Please close the front end of an actuator's hollow rod and give it a threaded end for a fork.

From the rod's end face, inward: a plain bore of 42.5 mm for 13 mm, then an M42 x 1.5 thread to 32 mm. An M4 set screw comes through the rod's wall at 6 mm. The rod is 50 mm outside, and at assembly the front cap, with its 50 mm rod seal, slides over your part.

Outward: a lock nut M24 x 1.5, 12 mm thick, then the fork, whose 16 mm base has the same thread. The fork's gap begins right behind that base and must stay free.

The load is 13.6 kN, push and pull, plus 100 N sideways at the fork's pin, 49 mm beyond the nut. The part is also used to screw the rod home into the piston. 300 a year, indoors, oil mist.

This part is two threads with a shoulder between them, so it is a turning job, in C45, blackened.

The M42 thread reaches 30 mm deep. In front of it a 42.45 mm pilot fits the rod's plain bore and takes the side load, so the thread doesn't rock. A shallow groove in the pilot takes the set screw's point; any burr it raises stays below the fit, and the plug still comes out.

The collar seats on the rod's end face and passes the push directly. At 49 mm it stays under the rod's size, so the seal slides over without touching it. Two flats, 46 mm across, let a spanner turn the whole rod.

The M24 stud is 27 mm long: nut and fork base less 1 mm, so it ends short of the gap. Its weakest section is the 21.8 mm undercut. There 13.6 kN gives 36 MPa, and the side load, 100 N x 61 mm, adds 6.

CAD program (FreeCAD, mm):

```python
"""Rod plug."""

import FreeCAD as App
import Part
from FreeCAD import Vector

EDGE = 0.5  # chamfer of edges, and lead-in
PLAY = 0.05  # comes off each spigot
RELIEF, RELIEF_DEPTH = 3, 1.1  # undercuts of the threads: width, depth
ROD_D = 50
PLUG_THREAD_D, PLUG_PILOT_D, PLUG_PILOT_L, PLUG_IN = 42, 42.5, 12, 30  # M42 x 1.5
SET_GROOVE_D = 41.5
SET_GROOVE_W = 5
COLLAR_D = 49
COLLAR_L = 10
COLLAR_FLATS = 46
STUD_D = 24
JAM_NUT_T = 12
FORK_BASE = 16
STUD_L = JAM_NUT_T + FORK_BASE - 1  # ends just short of the fork's gap; its 14 mm of thread in the fork bears 25 MPa at 13.6 kN


def half_section(points):
    """The sketch of a turned piece, from (diameter, z) corners."""
    corners = [Vector(d / 2, 0, z) for d, z in points]
    return Part.Face(Part.makePolygon(corners + corners[:1]))


def ring_section(bore, outside, z0, z1):
    return half_section([(bore, z0), (outside, z0), (outside, z1), (bore, z1)])


pilot, neck, collar = PLUG_PILOT_D - PLAY, PLUG_THREAD_D - 2 * RELIEF_DEPTH, COLLAR_D
stud_neck, end = STUD_D - 2 * RELIEF_DEPTH, COLLAR_L + STUD_L
plug = half_section([(0, -PLUG_IN), (neck, -PLUG_IN), (PLUG_THREAD_D, RELIEF_DEPTH - PLUG_IN), (PLUG_THREAD_D, -PLUG_PILOT_L - RELIEF), (neck, -PLUG_PILOT_L - RELIEF),
                     (neck, -PLUG_PILOT_L), (pilot - 2 * EDGE, -PLUG_PILOT_L), (pilot, EDGE - PLUG_PILOT_L), (pilot, 0), (collar, 0), (collar, COLLAR_L - EDGE),
                     (collar - 2 * EDGE, COLLAR_L), (stud_neck, COLLAR_L), (stud_neck, COLLAR_L + RELIEF), (STUD_D, COLLAR_L + RELIEF), (STUD_D, end - RELIEF_DEPTH),
                     (stud_neck, end), (0, end)]).revolve(Vector(0, 0, 0), Vector(0, 0, 1), 360)
groove = ring_section(SET_GROOVE_D, ROD_D, -(PLUG_PILOT_L + SET_GROOVE_W) / 2, -(PLUG_PILOT_L - SET_GROOVE_W) / 2)
plug = plug.cut(groove.revolve(Vector(0, 0, 0), Vector(0, 0, 1), 360))
for x in (-COLLAR_FLATS / 2 - ROD_D, COLLAR_FLATS / 2):  # spanner flats
    plug = plug.cut(Part.makeBox(ROD_D, ROD_D, COLLAR_L, Vector(x, -ROD_D / 2, 0)))

result = plug.removeSplitter()
Part.show(result)
```
